We need a sliding sleeve that locks and frees the head of a hand tool. Oily or gloved fingers pull it back, and a spring returns it. Measure from its front face at rest, going back, in mm.

It slides on a 29.5 neck and, from 23.5 to 30, on a 33.5 collar. At 30 a 38 shoulder ends its travel. Two opposite 5 mm balls sit in the neck at 7. Locked, they are flush with the neck and must be held in. With the sleeve back they need to move out at least 0.8, and on its return the sleeve has to push them in again. A ring of 1 mm wire, 30.5 outside, lies on the neck at 2.9 and must stop the sleeve going forward.

The spring is 32.8 outside and 30.2 inside, and works between the collar's front face and a seat at 8.5 with 7 to 10 N. The balls carry only the head's weight and a user's tug. Annual need: 4,000.

The balls press on small spots inside the sleeve, so I use 42CrMo4, turned, hardened to 45 HRC and blackened.

Three bores do the work. A 29.7 mm land from 3.6 to 8.5 mm covers the balls at rest. Ahead of it a 31.4 mm recess gives them 0.95 mm to move out. Behind it a 33.7 mm bore houses the spring and slides on the collar.

The length of 24.5 mm leaves 5.5 mm of travel to the shoulder. That puts the balls 1.5 mm from the front face, inside the recess. A 35 degree ramp joins recess and land. It pushes the balls in as the sleeve returns, then comes to rest on the wire ring, so no separate stop is needed.

Outside, three beads rise 0.5 mm from a 38.5 mm waist for grip, ahead of a plain 39.5 mm band.

CAD program (OpenSCAD, mm):

```openscad
// Sleeve.

$fn = 180;

FLOAT = 0.2;
COLLAR_D = 33.5;
SLEEVE_D = 39.5;
SLEEVE_LENGTH = 24.5;
SLEEVE_WAIST_D = 38.5;
SLEEVE_BAND = 14;
BEADS = 3;
BEAD_START = 1.6;
BEAD_PITCH = 3.8;
BEAD_W = 2.6;
BEAD_R = 2;
NECK_D = 29.5;
LAND_START = 3.6;
LAND_END = 8.5;
SLEEVE_RECESS_D = 31.4;
RAMP = 35;
LAND_D = NECK_D + FLOAT;
ARC_STEPS = 12;

// The length of a cone between two diameters.
function ramp(d0, d1, angle = RAMP) = (d1 - d0) / 2 / tan(angle);

// The points after a on a counterclockwise arc of radius r from a to b.
function arc(a, b, r) =
    let (
        chord = b - a,
        d = norm(chord),
        centre = (a + b) / 2 + [-chord.y, chord.x] / d * sqrt(r * r - d * d / 4),
        start = atan2(a.y - centre.y, a.x - centre.x),
        sweep = 2 * asin(d / 2 / r)
    )
    [for (i = [1 : ARC_STEPS])
        i == ARC_STEPS ? b
        : centre + r * [cos(start + sweep * i / ARC_STEPS), sin(start + sweep * i / ARC_STEPS)]];

// One bead, from its lower edge at z to its upper edge.
function bead(z) =
    let (
        low = [SLEEVE_WAIST_D / 2, z],
        crest = [SLEEVE_D / 2, z + BEAD_W / 2],
        high = [SLEEVE_WAIST_D / 2, z + BEAD_W]
    )
    concat([low], arc(low, crest, BEAD_R), arc(crest, high, BEAD_R));

// The outside, from the bottom up.
SLEEVE = concat(
    [[SLEEVE_WAIST_D / 2 - 1, 0]],
    arc([SLEEVE_WAIST_D / 2 - 1, 0], [SLEEVE_WAIST_D / 2, 1], 1),
    [for (k = [0 : BEADS - 1]) each bead(BEAD_START + k * BEAD_PITCH)],
    [
        [SLEEVE_WAIST_D / 2, SLEEVE_BAND - 0.5],
        [SLEEVE_D / 2, SLEEVE_BAND],
        [SLEEVE_D / 2, SLEEVE_LENGTH - 0.3],
        [SLEEVE_D / 2 - 0.3, SLEEVE_LENGTH]
    ]
);

// The bore, from the top down.
SLEEVE_BORE = [
    [(COLLAR_D + FLOAT) / 2, SLEEVE_LENGTH],
    [(COLLAR_D + FLOAT) / 2, LAND_END],
    [LAND_D / 2, LAND_END],
    [LAND_D / 2, LAND_START],
    [SLEEVE_RECESS_D / 2, LAND_START - ramp(LAND_D, SLEEVE_RECESS_D)],
    [SLEEVE_RECESS_D / 2, 0]
];

module sleeve() {
    rotate_extrude()
        polygon(concat(SLEEVE, SLEEVE_BORE));
}

sleeve();
```
